A small servo motor in a robot's forearm drives the wrist by a toothed belt. This part carries the motor and lets the belt be tightened. The origin is the motor's axis; the driven pulley lies at x = −123.7 mm.

- Motor: flange 60 square and 7 thick, pilot Ø50 × 3, four holes for M5 on a 70 mm circle at 45°. It lies behind the part, with its shaft through it.
- Forearm: two pads, which begin 32.5 mm either side of the centre line. M4 threads at x = −46.7 and −14.7, y = ±38.
- The pocket is 90 mm wide at the pads and narrows to 67 at x = 34.
- The motor must move 2 mm either way along x.
- Peak motor torque is about 2 N m, on a belt pulley of 20 mm pitch radius.
- Quantity: 400 a year.

The part is flat, so it is laser-cut from S235 sheet, tapped and zinc plated.

At 5 mm thick it gives the M5 motor screws 6 turns of thread. They come through the motor's flange from behind and end flush, so nothing stands out toward the belt. The pilot hole is Ø50.3, close enough to place the motor.

Four slots, 4.5 mm wide with 4 mm of travel, lie over the forearm's threads. The motor is drawn back to tighten the belt and then clamped. At peak the belt pulls about 2 / 0.02 = 100 N, while four M4 screws at 4 kN hold 4 × 4,000 × 0.15 = 2,400 N by friction.

The plate is 88 mm wide where it lies on the pads and 64 beyond, because the pocket narrows there. The edge toward the driven pulley is cut back between the two ears.

CAD program (CadQuery, mm):

```python
"""J5 motor plate."""

import cadquery as cq

CLEARANCE = {3: 3.4, 4: 4.5, 5: 5.5, 6: 6.6, 8: 9, 10: 11}

# J5, J6
WRIST_MOTOR_PILOT = 50
WRIST_MOTOR_PCD = 70
WRIST_MOTOR_SCREW = 5
BEND_CENTRES = 123.7

MOTOR_PLATE = 5
J5_PAD_X = 93
J5_PAD_Z = 38
J5_PLATE_SCREWS = [(J5_PAD_X + i * 16, k * J5_PAD_Z) for i in (-1, 1) for k in (1, -1)]
SLOT_TRAVEL = 4
J5_PLATE_SLOTS = [(x - BEND_CENTRES, z) for x, z in J5_PLATE_SCREWS]

# a corner is (u, v, radius)
corners = [
    (-55, -44, 5), (-7, -44, 5), (-7, -32, 2), (32, -32, 5),
    (32, 32, 5), (-7, 32, 2), (-7, 44, 5), (-55, 44, 5),
    (-55, 28, 3), (-36, 20, 3), (-36, -20, 3), (-55, -28, 3),
]

plate = cq.Workplane("XY").polyline([c[:2] for c in corners]).close().extrude(MOTOR_PLATE)
for u, v, r in corners:
    plate = plate.edges("|Z").edges(cq.selectors.NearestToPointSelector((u, v, MOTOR_PLATE / 2))).fillet(r)

plate = (
    plate.faces(">Z")
    .workplane(origin=(0, 0, MOTOR_PLATE))
    .hole(WRIST_MOTOR_PILOT + 0.3)
    # the belt is tightened along these
    .pushPoints(J5_PLATE_SLOTS)
    .slot2D(SLOT_TRAVEL + CLEARANCE[4], CLEARANCE[4])
    .cutThruAll()
    .polarArray(WRIST_MOTOR_PCD / 2, 45, 360, 4)
    .hole(WRIST_MOTOR_SCREW)
)

result = plate
```
